Eight leads leave an android's neck through its mounting flange. A rubber bush grips them there and must be squeezed to do so. Design the piece that squeezes it.

Datum: the flange's outer face, which bolts flat against a torso; depths go into the flange.

- Flange bore: 25 mm. A crosswise recess, 7.8 mm wide with round ends, is 3.2 mm deep and holds two M2.5 threads, 17 mm to each side of the centre.
- Bush: 25 mm across, 4 mm thick. Behind it, at 6.5 mm depth, is the end of a fixed hollow shaft.
- Leads: together within a 20 mm circle. They bend sharply as they come out and must not chafe.
- Nothing may stand proud of the flange.
- Removable from outside, with the leads in place behind it.
- 30 a year.

The recess and the shaft's end set the squeeze: from 3.2 to 6.5 mm deep there are 3.3 mm for a 4 mm bush. Tightened home, the collar presses it by 0.7 mm, the same on every head.

The collar is 3 mm thick and so ends 0.2 mm below the flange's face. A ring of 24.7 mm drops into the bore's mouth, and an ear on each side, 7.4 mm wide, lies in the recess. Countersunk screws keep their heads below the face too.

The opening is 20 mm, like the circle of leads, and flares to 23 mm at the mouth, its rounded edge included, so they bend over a slope and not over a corner. That leaves the rim about 0.8 mm wide at the outside.

The force is only the rubber's, but printed ABS is too soft for it. Pressed by 0.7 of its 4 mm, rubber of about 3.5 MPa pushes back with 0.6 MPa, which is some 100 N on the ring's 165 mm². Only the ears hold the ring, and each half between them bends outward. In ABS of 2.2 GPa that load bends it by 0.35 mm midway, or about 0.25 mm as the rubber eases. This is a third of the squeeze and more than the 0.2 mm below the flange's face, and at some 30 MPa beside the ears ABS creeps on.

So the collar is made of aluminium 6061-T6: at 69 GPa it bends by about 0.01 mm. At 30 a year it is milled from 3 mm plate. The edges of its bore and flare are rounded to 0.5 mm and smoothed, for bare metal corners would chafe the leads.

The model, in build123d:

```python
"""Lead collar. Squeezes the lead bush against the end of the shaft; its mouth is flared.

z = 0 is the face on the bush, 3.2 mm deep in the flange; z runs outward, to the mouth at z = 3.
"""

import math
from build123d import *

COLLAR_SCREWS = 34
COLLAR_EAR = 7.4
COLLAR_THICK = 3
SHAFT_D = 25
SHAFT_BORE = 20
X, Y, Z = Vector(1, 0, 0), Vector(0, 1, 0), Vector(0, 0, 1)
CUT = Mode.SUBTRACT


def outline(points, radius=0, sharp=()):
    """A polygon with rounded corners, but for those listed as sharp."""
    face = Face(Wire.make_polygon(points))
    face = face if face.normal_at().Z > 0 else Face(Wire.make_polygon(points[::-1]))
    return face.fillet_2d(radius, [v for v in face.vertices() if all(math.dist((v.X, v.Y), p) > 0.01 for p in sharp)]) if radius else face


def disc(u, v, d):
    return Face(Wire.make_circle(d / 2, Plane((u, v, 0))))


def lever(*eyes):
    """The outline round a row of circles (u, v, radius)."""
    faces = []
    for (u0, v0, r0), (u1, v1, r1) in zip(eyes, eyes[1:]):
        along, lean = math.atan2(v1 - v0, u1 - u0), math.acos((r0 - r1) / math.hypot(u1 - u0, v1 - v0))
        a = [(u0 + r0 * math.cos(along + t), v0 + r0 * math.sin(along + t)) for t in (lean, math.pi, -lean)]
        b = [(u1 + r1 * math.cos(along + t), v1 + r1 * math.sin(along + t)) for t in (-lean, 0, lean)]
        faces.append(Face(Wire([Edge.make_three_point_arc(*a), Edge.make_line(a[2], b[0]), Edge.make_three_point_arc(*b), Edge.make_line(b[2], a[0])])))
    return joined(*faces)


def joined(first, *others):
    return first.fuse(*others).face() if others else first


def prism(face, axis, start, end, mode=Mode.ADD):
    """Extrudes a sketch along x (drawn in y, z), y (in x, z) or z (in x, y)."""
    plane, way = {"x": (Plane.YZ, X), "y": (Plane.XZ, Y), "z": (Plane.XY, Z)}[axis]
    return extrude(Pos(way * start) * (plane * face), end - start, dir=way, mode=mode)


def turned(profile, place=Location(), mode=Mode.ADD):
    """Revolves a profile of (diameter, z) about z."""
    face = place * (Plane.XZ * outline([(d / 2, z) for d, z in profile]))
    return revolve(face, Axis.Z.located(place), mode=mode)


def countersinks(points, d, head, top, place=Location()):
    for point in points:
        turned([(0, 0), (d, 0), (d, top - (head - d) / 2), (head, top), (0, top)], place * Pos(*point), CUT)


COLLAR_HOLES = [(0, side * COLLAR_SCREWS / 2) for side in (-1, 1)]

with BuildPart() as part:
    prism(joined(disc(0, 0, SHAFT_D - 0.3), lever(*((*p, COLLAR_EAR / 2) for p in COLLAR_HOLES))), "z", 0, COLLAR_THICK)
    countersinks([(0, 0)], SHAFT_BORE, SHAFT_BORE + 2.6, COLLAR_THICK)
    mouth = [edge for edge in part.edges().filter_by(GeomType.CIRCLE) if SHAFT_BORE / 2 - 0.1 < edge.radius < SHAFT_D / 2 - 1]
    fillet(mouth, 0.5)  # the collar is of aluminium, whose bare corners would chafe the leads
    countersinks(COLLAR_HOLES, 2.8, 5.7, COLLAR_THICK)

result = part.part
```
